Oil at up to 1.5 MPa drives this ring-shaped piston 2.6 mm upward to clamp a clutch pack, rated for 13.6 kN, with up to 12.2 kN, while twelve springs press it back with 1,000 N. It carries rubber seals that run in a 110 mm drum bore and on a 37 mm hub, and heights count from the drum floor's landing face, which is flat from radius 27.5 to 33 mm and then falls away to 11 mm lower at radius 50 mm. The springs stand on a flat ring of radius 26.7 to 35.4 mm, 3.8 mm up; the lowest clutch plate lies 14 mm up, with linings from radius 48 to 57.5 mm; and a balance seal, 105.8 mm across when free, enters from above and must run in a 104.8 mm bore inside the piston, 6 mm up at rest. Yearly need: 300,000.

One pressing can do all of this, so I draw the piston from 2 mm S355 strip, pierce it and turn only the rim. The steel is primed where rubber will bond.

The flat seat takes the springs. Outside it the sheet dips 6.5 mm and turns up into the skirt, following the drum's floor; the dish stiffens it. I estimate 220 MPa at full pressure against a yield of 355 MPa, still to be tested.

The skirt is 108.8 mm outside, 0.6 mm clear of the bore, and its inside is the balance seal's 104.8 mm track. Its rim presses at radius 53.4 to 54.4 mm, near the middle of the linings. That is 339 mm², so 12.2 kN gives 36 MPa. A lead-in 2.5 mm high opens the rim to 106.8 mm, 0.5 mm a side wider than the free seal. The neck, bored 38 mm, clears the hub by 0.5 mm.

The model, in CadQuery:

```python
"""Piston; z = 0 is the underside of its spring seat, 1.8 mm above the drum floor's landing face at rest.

PACK_Z and PISTON_Z count from the drum's underside, 13 mm below that face.
"""

import cadquery as cq

CYLINDER_R = 57
FLOOR_T = 2  # sheet thickness of the drum's floor and cylinder
BORE_R = CYLINDER_R - FLOOR_T
PACK_Z = 27
LAND_D = 37
PISTON_T, PISTON_Z, SKIRT_R, PISTON_BORE, NECK_Z = 2, 14.8, BORE_R - 0.6, LAND_D + 1, 10
PISTON_FACE = [(21.6, NECK_Z, 2), (22.8, 0, 4), (37, 0, 4), (47, -8, 5), (SKIRT_R, -1.5, 4), (SKIRT_R, 25, 0)]
RIM_Z, CHAMBER_R = PACK_Z - PISTON_Z, SKIRT_R - PISTON_T
RIM_LEAD_W, RIM_LEAD_H = 1, 2.5  # lead-in, 0.5 wider a side than the free balance lip


# The region that the pressing's face encloses, with its bends
start = (-10, PISTON_FACE[0][1])
section = cq.Sketch().polygon([start, *[(r, z) for r, z, _ in PISTON_FACE], (-10, PISTON_FACE[-1][1]), start])
for r, z, radius in PISTON_FACE:
    if radius:
        section = section.reset().vertices(cq.selectors.NearestToPointSelector((r, z, 0))).fillet(radius)

# Hollow it to the sheet's thickness, then trim it to the bore and the rim
section = section.reset().wires().offset(-PISTON_T, mode="s").reset()
section = section.polygon(
    [
        (PISTON_BORE / 2, -NECK_Z),
        (CYLINDER_R, -NECK_Z),
        (CYLINDER_R, RIM_Z),
        (PISTON_BORE / 2, RIM_Z),
        (PISTON_BORE / 2, -NECK_Z),
    ],
    mode="i",
).reset()

# Lead-in at the rim
section = section.polygon(
    [
        (CHAMBER_R, RIM_Z),
        (CHAMBER_R, RIM_Z - RIM_LEAD_H),
        (CHAMBER_R + RIM_LEAD_W, RIM_Z),
        (CHAMBER_R, RIM_Z),
    ],
    mode="s",
).reset()

piston = cq.Workplane("XZ").placeSketch(section).revolve(360, (0, 0, 0), (0, 1, 0))

result = piston
```
